This housing of a pneumatic rotary table guides two 74 mm rack pistons, sealed for 21 mm bores, through 29 mm of opposed travel at up to 0.6 MPa; their axes lie 17.8 mm either side of the table's axis and 18.5 mm above the base. Between them turns a pinion with a 26.6 mm boss and, from 31 mm up, a 35 mm flange, in bearings of 24 x 5 mm, standing 3 mm up, and 47 x 9 mm, standing 33.5 mm up under a retainer with four M5 screws on a 55 mm circle; a 22 mm centring ring, a 4 mm dowel 29 mm from the axis and two M8 bolts 84 mm apart place the base. Each end takes a cover with M5 screws at 27.5 across, 5.7 up and 12 across, 34.3 up, air must run end to end at 27.5 across, 31.5 up, round 4 mm switches fit both sides, and 12,000 are needed a year.

Nearly everything here runs lengthways, so the body is extruded in 6063: bores, two 4 mm air passages and four switch grooves come with the die, and no 103 mm hole has to be drilled for air. The length is the piston plus its travel, 74 + 29.

The bores are finished to 21 mm, with a 1 mm lead-in at 30° that lets the seals enter unhurt. From the top, one stepped hole makes the upper bearing's seat, the flange's room and a 27 mm cavity that opens into both bores and clears the boss by 0.2 mm. The lower bearing rests on a 1 mm shoulder above the centring bore.

The retainer's M5 holes are drilled 9.5 mm deep, which leaves about 1.5 mm over the bores. The switch grooves keep 3.7 mm to the bores. Four M6 threads and a pin slot in the top serve other mountings.

CAD program (FreeCAD, mm):

```python
"""Body."""

import math
import FreeCAD as App
import Part
from FreeCAD import Vector

BODY_L, WIDTH, HEIGHT = 103, 70, 40
EDGE = 0.5  # chamfer on outside edges and lead-ins
BORE_D, BORE_Y, BORE_Z = 21, 17.8, 18.5
BORE_LEAD_L, BORE_LEAD_ANGLE = 1, 30  # lead-in for the piston seals
BORE_LEAD = BORE_LEAD_L * math.tan(math.radians(BORE_LEAD_ANGLE))
PASSAGE_D, PASSAGE_Y, PASSAGE_Z = 4, 27.5, 31.5  # air from the front cover to the rear one
GROOVE_D, GROOVE_MOUTH, GROOVE_Y, GROOVE_ZS = 4.2, 3, 32.5, (11.5, 25.5)  # take round 4 mm position switches
SIDE_RELIEF_W, SIDE_RELIEF = 6.5, 2  # the channel between each pair of switch grooves
TOP_RELIEF_W, TOP_RELIEF = 26, 0.4
BASE_RELIEF_W, BASE_RELIEF, BASE_RELIEF_Y = 7, 1, 17
CAVITY_D = 27  # the pinion's room, which opens into both bores
FLANGE_ROOM_D, FLANGE_ROOM_Z = 43, 30.5
CENTRING_D, CENTRING_DEPTH = 22, 3  # H9
MOUNT_PITCH, MOUNT_D, MOUNT_CBORE_D, MOUNT_CBORE = 84, 8.6, 14, 8.5  # for M8 cap screws
MOUNT_THREAD, MOUNT_THREAD_DEPTH = 10, 15
TOP_THREAD, TOP_THREAD_PITCH = 6, 37
TOP_THREAD_DEPTH = 6.5
SLOT_W, SLOT_RUN, SLOT_DEPTH = 4, 2, 4.5  # H9 slots for 4 mm dowels
TOP_SLOT_R, TOP_SLOT_ANGLE, BASE_SLOT_R = 39, 45, 28
COVER_SCREW = 5
COVER_THREAD_DEPTH = 11
SCREW_INSET, LOW_SCREW_Y, HIGH_SCREW_Y = 5.7, 27.5, 12
LOWER_BEARING, UPPER_BEARING = (15, 24, 5), (30, 47, 9)  # 6802 and 6906: bore, outside, width
UPPER_BEARING_Z = 33.5
RETAINER_SCREW = 5
RETAINER_SCREW_R = 27.5
RETAINER_THREAD_DEPTH = 7
COARSE = {3: 0.5, 5: 0.8, 6: 1, 8: 1.25, 10: 1.5}  # ISO 261
TAP_LEAD = 1.5  # pitches that a bottoming tap goes past the full thread; all thread depths above are of full thread
RUN_OUT = 1.6  # pitches of drilled hole under the tap
MOUTH = 0.2  # chamfer at the mouth of a tapped or reamed hole


def tap_depth(d, depth):
    return depth + TAP_LEAD * COARSE[d]


def drill_depth(d, depth):
    return tap_depth(d, depth) + RUN_OUT * COARSE[d]


def polar(r, angle):
    return r * math.cos(math.radians(angle)), r * math.sin(math.radians(angle))


def ring_of(r, count, start=0):
    return [polar(r, start + 360 * k / count) for k in range(count)]


def both_sides(*points):
    return [(side * x, y) for x, y in points for side in (1, -1)]


def slot_ends(r, angle):
    return polar(r, angle), polar(r + SLOT_RUN, angle)


BORES = both_sides((BORE_Y, BORE_Z))
PASSAGES = both_sides((PASSAGE_Y, PASSAGE_Z))
COVER_SCREWS = both_sides((LOW_SCREW_Y, SCREW_INSET), (HIGH_SCREW_Y, HEIGHT - SCREW_INSET))
MOUNTS = both_sides((MOUNT_PITCH / 2, 0))
TOP_THREADS = both_sides((MOUNT_PITCH / 2, TOP_THREAD_PITCH / 2), (MOUNT_PITCH / 2, -TOP_THREAD_PITCH / 2))
RETAINER_HOLES = ring_of(RETAINER_SCREW_R, 4, 45)
UP, DOWN = Vector(0, 0, 1), Vector(0, 0, -1)


def hole(d, depth, at, direction, mouth=0.0):
    """Gives the cutters of a flat-bottomed hole that starts at a point."""
    cutters = [Part.makeCylinder(d / 2, depth, at, direction)]
    if mouth:
        cutters.append(Part.makeCone(d / 2 + mouth, d / 2, mouth, at, direction))
    return cutters


def tapped(d, depth, at, direction):
    """Gives the cutters of a blind coarse thread and the drilled hole under it."""
    return (hole(d, tap_depth(d, depth), at, direction, MOUTH)
            + hole(d - COARSE[d], drill_depth(d, depth), at, direction))


def run(a, b, width, z):
    """Draws a round-ended strip from a to b."""
    a, b = Vector(a[0], a[1], z), Vector(b[0], b[1], z)
    along = (b - a).normalize() * (width / 2)
    across = Vector(-along.y, along.x, 0)
    return Part.Face(Part.Wire([
        Part.Arc(a + across, a - along, a - across).toShape(),
        Part.LineSegment(a - across, b - across).toShape(),
        Part.Arc(b - across, b + along, b + across).toShape(),
        Part.LineSegment(b + across, a + across).toShape(),
    ]))


def bar(width, height, y, z):
    """A bar as long as the body, centred on y and z."""
    return Part.makeBox(BODY_L, width, height, Vector(-BODY_L / 2, y - width / 2, z - height / 2))


def long_edges(shape):
    return [e for e in shape.Edges if e.BoundBox.XLength > BODY_L / 2]


def rounded_bar(width, height, y, z):
    shape = bar(width, height, y, z)
    return shape.makeFillet(EDGE, long_edges(shape))


def switch_groove(side, z):
    """A round groove with a narrower, chamfered mouth in the side of the body."""
    def point(y, dz):
        return Vector(-BODY_L / 2, side * y, z + dz)

    half = GROOVE_MOUTH / 2
    neck = GROOVE_Y + math.sqrt((GROOVE_D / 2) ** 2 - half ** 2)
    arc = Part.Arc(point(neck, -half), point(GROOVE_Y - GROOVE_D / 2, 0), point(neck, half)).toShape()
    mouth = Part.makePolygon([
        point(neck, half),
        point(WIDTH / 2 - EDGE, half),
        point(WIDTH / 2, half + EDGE),
        point(WIDTH / 2 + half + EDGE, 0),
        point(WIDTH / 2, -half - EDGE),
        point(WIDTH / 2 - EDGE, -half),
        point(neck, -half),
    ])
    return Part.Face(Part.Wire([arc] + mouth.Edges)).extrude(Vector(BODY_L, 0, 0))


def extrusion():
    block = bar(WIDTH, HEIGHT, 0, HEIGHT / 2)
    block = block.makeChamfer(EDGE, long_edges(block))
    cutters = [bar(TOP_RELIEF_W, 2 * TOP_RELIEF, 0, HEIGHT)]
    cutters += [rounded_bar(BASE_RELIEF_W, 2 * BASE_RELIEF, y, z) for y, z in both_sides((BASE_RELIEF_Y, 0))]
    cutters += [rounded_bar(2 * SIDE_RELIEF, SIDE_RELIEF_W, y, z) for y, z in both_sides((WIDTH / 2, BORE_Z))]
    cutters += [switch_groove(side, z) for z in GROOVE_ZS for side in (1, -1)]
    for d, places in ((BORE_D, BORES), (PASSAGE_D, PASSAGES)):
        for y, z in places:
            cutters += hole(d, BODY_L, Vector(-BODY_L / 2, y, z), Vector(1, 0, 0))
    return block.cut(cutters)


body = extrusion()

# front and rear ends
cutters = []
for end in (-1, 1):
    inward = Vector(-end, 0, 0)
    for y, z in BORES:
        cutters.append(Part.makeCone(BORE_D / 2 + BORE_LEAD, BORE_D / 2, BORE_LEAD_L,
                                     Vector(end * BODY_L / 2, y, z), inward))
    for y, z in COVER_SCREWS:
        cutters += tapped(COVER_SCREW, COVER_THREAD_DEPTH, Vector(end * BODY_L / 2, y, z), inward)
body = body.cut(cutters)

# top
top = Vector(0, 0, HEIGHT)
cutters = hole(UPPER_BEARING[1], HEIGHT - UPPER_BEARING_Z, top, DOWN, EDGE)
cutters += hole(FLANGE_ROOM_D, HEIGHT - FLANGE_ROOM_Z, top, DOWN)
cutters += hole(CAVITY_D, HEIGHT - CENTRING_DEPTH - LOWER_BEARING[2], top, DOWN)
for x, y in MOUNTS:
    cutters += hole(MOUNT_CBORE_D, MOUNT_CBORE, Vector(x, y, HEIGHT), DOWN, TOP_RELIEF + MOUTH)
    cutters += hole(MOUNT_D, HEIGHT, Vector(x, y, HEIGHT), DOWN)
for x, y in TOP_THREADS:
    cutters += tapped(TOP_THREAD, TOP_THREAD_DEPTH, Vector(x, y, HEIGHT), DOWN)
for x, y in RETAINER_HOLES:
    cutters += tapped(RETAINER_SCREW, RETAINER_THREAD_DEPTH, Vector(x, y, HEIGHT), DOWN)
body = body.cut(cutters)

body = body.cut(hole(LOWER_BEARING[1], LOWER_BEARING[2], Vector(0, 0, CENTRING_DEPTH + LOWER_BEARING[2]), DOWN, EDGE))

# underside
cutters = hole(CENTRING_D, CENTRING_DEPTH, Vector(0, 0, 0), UP, EDGE)
for x, y in MOUNTS:
    cutters += hole(MOUNT_THREAD, tap_depth(MOUNT_THREAD, MOUNT_THREAD_DEPTH), Vector(x, y, 0), UP, MOUTH)
body = body.cut(cutters)

# dowel slots
top_slot = run(*slot_ends(TOP_SLOT_R, TOP_SLOT_ANGLE), SLOT_W, HEIGHT).extrude(DOWN * SLOT_DEPTH)
base_slot = run(*slot_ends(BASE_SLOT_R, 0), SLOT_W, 0).extrude(UP * SLOT_DEPTH)
body = body.cut([top_slot, base_slot])

result = body.removeSplitter()
Part.show(result)
```
